- Keeps two ball bearings apart inside the front wheel hub of a tracked robot, so that side thrust passes from one inner ring to the other and both bearings share it.
- Bearings: 30 × 47 × 9; inner rings 35.4 outside. Their facing sides are 80 apart, set by the hub's shoulders.
- Hub bore between them: 44, turning.
- A fixed spindle of 29.98 is pushed through after bearings and spacer are already in the hub, where nobody can reach the spacer.
- Side thrust in skidding turns: about 175 N.
- Two a robot, 80 a year.

The thrust is small: on a wall of 1.85 mm it makes about 1 MPa. Bare 6061 tube stock, turned, is enough. The length is 80 mm, the same as between the hub's shoulders, so neither bearing is preloaded. The 34 mm outside touches only the inner rings.

The real problem is assembly. A loose tube would drop in the 44 mm bore and block the spindle. A collar in the middle, 43.5 mm across and 4 mm wide, holds it within 0.25 mm of centre. The 30.3 mm bore has 0.16 mm a side over the spindle, so the spindle may meet an edge 0.09 mm out of line, and the 0.4 mm chamfer at each end leads it in.

Once the spindle is through, the spacer can shift by 0.16 mm at most. The collar then stays clear of the turning hub.

The part in build123d (millimetres):

```python
"""Hub spacer."""

from build123d import *

FRONT_HUB_LENGTH = 98


def mirrored_y(half):
    return [*half, *((x, -y, *rest) for x, y, *rest in reversed(half))]


def outline(corners, mode=Mode.ADD):
    """A polygon in the open sketch; a third number rounds that corner."""
    area = sum(a[0] * b[1] - b[0] * a[1] for a, b in zip(corners, [*corners[1:], corners[0]]))
    face = Face(Wire.make_polygon([c[:2] for c in (corners if area > 0 else corners[::-1])]))
    for x, y, radius in (c for c in corners if len(c) == 3 and c[2]):
        face = face.fillet_2d(radius, [face.vertices().sort_by_distance((x, y, 0))[0]])
    add(face, mode=mode)


def half_section(steps):
    """Corners (radius, z) of a turned piece from (diameter, z) or (diameter, z, chamfer)."""
    corners, points = [Vector(d / 2, z) for d, z, *_ in steps], []
    for k, (step, here) in enumerate(zip(steps, corners)):
        near = (corners[k - 1], corners[(k + 1) % len(corners)])
        points += [here + (other - here).normalized() * step[2] for other in near] if len(step) == 3 else [here]
    return [(p.X, p.Y) for p in points]


def section_of(steps):
    with BuildSketch(Plane.XZ) as sketch:
        outline(half_section(steps))
    return sketch.sketch


def spacer_steps(bore, outside, collar, length):
    """A tube between two inner rings; its collar keeps it in line until the axle is in."""
    return mirrored_y([(collar, 2, 0.3), (outside, 2), (outside, length / 2, 0.2), (bore, length / 2, 0.4)])


HUB_SPACER = spacer_steps(30.3, 34, 43.5, FRONT_HUB_LENGTH - 18)

with BuildPart() as spacer:
    revolve(section_of(HUB_SPACER), Axis.Z)

result = spacer.part
```
